Upper body of a gripper's base, holding motor, gears and screw on one axis. Heights are from its lower rim.
- Below: base ring, 75 mm outside, with a 66.96 mm spigot; four M2.5 screws on a 60 mm circle, at 45° to the axes. A 2 mm dowel at (0, -35.5), in front, stands 4 mm into each part, so that they go together one way only.
- Motor plate: 45.96 mm spigot, 57 mm flange seated at 15.5; three M2.5 screws at 26 mm radius, unevenly spaced at 0°, 110° and 250° from +x.
- Ring gear: 45.92 mm across, from 17 to 21, kept from turning.
- Planet carrier: 28.5 mm across, up to 23.7.
- Screw bearings: a 19 mm pair from 26.4 to 38.4, with up to 1,315 N of thrust in a knock, mainly upward.
- On top, at 24: two frames with M3 threads at (±22.5, ±15.9) and 2 mm dowel holes at (±13.6, ±15.6). Between them, arches 23 mm wide and 5.5 high; higher up, 23.6 mm is free.
- Rear: M8 socket, axis at 10.4.
- Dusty, dry rooms; 500 a year.

Gears and screw run true only if their seats share an axis, so every seat opens downward and is bored in one chucking. The part is turned from 6061, then drilled and milled.

The 46 mm seat takes both ring gear and motor plate. Above it the bearing pair slides into a 19 mm bore, up to a lip 1.2 mm thick. The lip's shear area is π × 19 × 1.2 = 72 mm², so 1,315 N gives 18 MPa. A 21 mm fine thread below the bearings takes a lock ring for thrust the other way.

The deck is 8.5 mm thick, which leaves room for blind M2.5 threads 6.2 mm deep. The four frame dowels pass right through the 2.9 mm roof of the gear seat, so the same dowels can hold the ring gear. The bearing boss is 22.5 mm across, to stay inside the 23.6 mm that is free. At the rear, a 13 mm spot face gives the socket's nut a flat seat.

The part in FreeCAD (millimetres):

```python
"""Housing. Its lower rim lies at z = 21, so heights from the rim are 21 less than z."""

import math
import FreeCAD as App
import Part
from FreeCAD import Vector

SIDE = 0.1
LEAD_IN = 0.3
REAM_ROOM = 0.6  # drilled hole under a blind reamed one
RUN_OUT = 1.6  # pitches of plain hole under a blind thread
CLEAR = {2.5: 2.9, 3: 3.4, 4: 4.5, 6: 6.6}  # clearance holes
PITCH = {2.5: 0.45, 3: 0.5, 4: 0.7}
COUNTERBORE = {2.5: 5, 3: 6}
BASE_D = 75
RING_TOP = 21
DECK_TOP = 45
SEAM, DECK_EDGE = 0.4, 2.5
KEY_DOWEL, KEY_AT, KEY_OUT = (2, 8), (0, -35.5), 4
RING_SCREW_R = 30
RING_SCREW_ANGLES = (45, 135, 225, 315)
HOUSING_BORE, DECK_UNDER, DECK_THREAD = 67, 36.5, 6.2
GEAR_SEAT_D, GEAR_SEAT_TOP, CAVITY_D, CAVITY_TOP = 46, 42.1, 30, 45.3
HUMP_D, HUMP_TOP, BOSS_D, BOSS_TOP, LIP_D = 33, 49.5, 22.5, 60.6, 16.4
LOCK_D = 21
LOCK_RELIEF = (47.4, 49)
SOCKET_SEAT = 36.5
SOCKET_SPOT_D = 13
SOCKET_D = 8
SOCKET_FLATS = 10
SOCKET_Z = DECK_UNDER - SOCKET_FLATS / 2 - SIDE
PLATE_SCREW_R, PLATE_SCREW_ANGLES = 26, (0, 110, 250)  # uneven, so that the motor plate fits one way round only
THRUST_BEARING, THRUST_BEARING_Z = (8, 19, 6), 47.4  # 719/8, a matched pair
THRUST_BEARING_TOP = THRUST_BEARING_Z + 2 * THRUST_BEARING[2]
FRAME_IN = 12.8
FRAME_OUT = 19
FRAME_MID = (FRAME_IN + FRAME_OUT) / 2
FRAME_SCREW_X = 22.5
FRAME_SCREW_SEAT = 40
FRAME_DOWEL = (2, 12)
FRAME_DOWEL_AT = (13.6, 15.6)


def polar(radius, angle):
    return radius * math.cos(math.radians(angle)), radius * math.sin(math.radians(angle))


FRAME_SCREWS = [(x * FRAME_SCREW_X, y * FRAME_MID) for y in (-1, 1) for x in (1, -1)]
FRAME_DOWELS = [(x * FRAME_DOWEL_AT[0], y * FRAME_DOWEL_AT[1]) for y in (-1, 1) for x in (1, -1)]


def outline(corners):
    """A face through corners (x, y), (x, y, radius) or (x, y, -chamfer)."""
    points, ends = [Vector(corner[0], corner[1], 0) for corner in corners], []
    for k, (point, corner) in enumerate(zip(points, corners)):
        size = corner[2] if len(corner) > 2 else 0
        back = (points[k - 1] - point).normalize()
        on = (points[(k + 1) % len(points)] - point).normalize()
        half = back.getAngle(on) / 2
        cut = size / math.tan(half) if size > 0 else -size
        crown = point + (back + on).normalize() * (size * (1 / math.sin(half) - 1)) if size > 0 else None
        ends.append((point + back * cut, crown, point + on * cut))
    edges = []
    for (start, crown, end), (following, _, _) in zip(ends, ends[1:] + ends[:1]):
        if crown is not None:
            edges.append(Part.Arc(start, crown, end).toShape())
        elif (end - start).Length > 1e-6:
            edges.append(Part.LineSegment(start, end).toShape())
        if (following - end).Length > 1e-6:
            edges.append(Part.LineSegment(end, following).toShape())
    return Part.Face(Part.Wire(edges))


def section(corners):
    """Half the section of a turned piece, from corners (diameter, z), (diameter, z, radius) or (diameter, z, -chamfer)."""
    face = outline([(corner[0] / 2, *corner[1:]) for corner in corners])
    return face.rotated(Vector(0, 0, 0), Vector(1, 0, 0), 90)


def tapped_hole(d, depth, point):
    """A blind thread, with the tap drill's run-out under it."""
    return [Part.makeCylinder(d / 2, depth, point),
            Part.makeCylinder((d - PITCH[d]) / 2, depth + RUN_OUT * PITCH[d], point)]


def reamed_hole(d, depth, point):
    """A blind dowel hole, with the drilled room under the reamer."""
    return [Part.makeCylinder(d / 2, depth, point),
            Part.makeCylinder((round(d, 1) - 0.2) / 2, depth + REAM_ROOM, point)]


seat = THRUST_BEARING[1]
housing = section([(HOUSING_BORE, RING_TOP, -0.5), (BASE_D, RING_TOP, -SEAM), (BASE_D, DECK_TOP, DECK_EDGE), (HUMP_D, DECK_TOP), (HUMP_D, HUMP_TOP, -0.5),
                   (BOSS_D, HUMP_TOP), (BOSS_D, BOSS_TOP, -0.5), (LIP_D, BOSS_TOP), (LIP_D, THRUST_BEARING_TOP), (seat, THRUST_BEARING_TOP),
                   (seat, LOCK_RELIEF[1], -LEAD_IN), (LOCK_D, LOCK_RELIEF[1]), (LOCK_D, CAVITY_TOP), (CAVITY_D, CAVITY_TOP), (CAVITY_D, GEAR_SEAT_TOP),
                   (GEAR_SEAT_D, GEAR_SEAT_TOP), (GEAR_SEAT_D, DECK_UNDER, -LEAD_IN), (HOUSING_BORE, DECK_UNDER)]
                  ).revolve(Vector(0, 0, 0), Vector(0, 0, 1), 360)

holes = []
for at in FRAME_SCREWS:
    holes.append(Part.makeCylinder(CLEAR[3] / 2, DECK_TOP - DECK_UNDER + 1, Vector(*at, DECK_UNDER)))
    holes.append(Part.makeCylinder(COUNTERBORE[3] / 2, FRAME_SCREW_SEAT - DECK_UNDER + 1, Vector(*at, DECK_UNDER - 1)))
for at in FRAME_DOWELS:
    holes.append(Part.makeCylinder(FRAME_DOWEL[0] / 2, DECK_TOP - GEAR_SEAT_TOP + 2, Vector(*at, GEAR_SEAT_TOP - 1)))
tapped = [polar(RING_SCREW_R, angle) for angle in RING_SCREW_ANGLES] + [polar(PLATE_SCREW_R, angle) for angle in PLATE_SCREW_ANGLES]
for at in tapped:
    holes += tapped_hole(2.5, DECK_THREAD, Vector(*at, DECK_UNDER))
holes.append(Part.makeCylinder((SOCKET_D + SIDE) / 2, 6 + 1, Vector(0, BASE_D / 2 + 1, SOCKET_Z), Vector(0, -1, 0)))
holes.append(Part.makeCylinder(SOCKET_SPOT_D / 2, BASE_D / 2 - SOCKET_SEAT + 1, Vector(0, SOCKET_SEAT, SOCKET_Z), Vector(0, 1, 0)))
holes += reamed_hole(KEY_DOWEL[0], KEY_DOWEL[1] - KEY_OUT, Vector(*KEY_AT, RING_TOP))

result = housing.cut(holes)
Part.show(result)
```
